A light plastic bench stand tips too easily when its top is pushed, and this part must add at least 250 g low in its base. It is clamped between bosses whose faces are 15 mm above the bench and pillars that end at 11 mm. Three 3.5 mm screws pass through on a 90 mm circle, 120° apart, and ribs leave a round space 115.6 mm across. Some cleaning liquid, water or dilute bleach, may get into the base. Yearly need: 20,000.

The clamping faces set a thickness of 4 mm, so the material has to supply the mass. A 115 mm disc of aluminium would weigh only about 112 g; in mild steel it weighs 41,360 mm³ × 7.85 g/cm³ = 325 g. The diameter leaves 0.3 mm all round to the ribs, which centre the disc.

A plain flat disc can be blanked and pierced in one stroke of a compound die, which suits 20,000 a year. The three holes are 4.5 mm: larger than the sheet is thick, so the punches stand up to the work, and 0.5 mm clear of the screws on each side. Tumbling takes off the burrs, and zinc plating protects the cut edges from water that gets in. Dilute bleach attacks zinc, so where it lies the disc will rust in time; the 75 g above the need leaves ample room for that loss.

The model, in OpenSCAD:

```openscad
// Ballast. Its underside is at z = 0, which is 11 mm above the bench.

$fn = 192;

SCREWS = 3;
SCREW_CIRCLE = 90;
BALLAST_HOLE = 4.5;
BALLAST_D = 115;
BALLAST_T = 4;
eps = 0.01;

module ballast() {
    difference() {
        cylinder(d = BALLAST_D, h = BALLAST_T);
        for (i = [0 : SCREWS - 1])
            rotate([0, 0, i * 360 / SCREWS])
                translate([SCREW_CIRCLE / 2, 0, -eps])
                    cylinder(d = BALLAST_HOLE, h = BALLAST_T + 2 * eps);
    }
}

ballast();
```
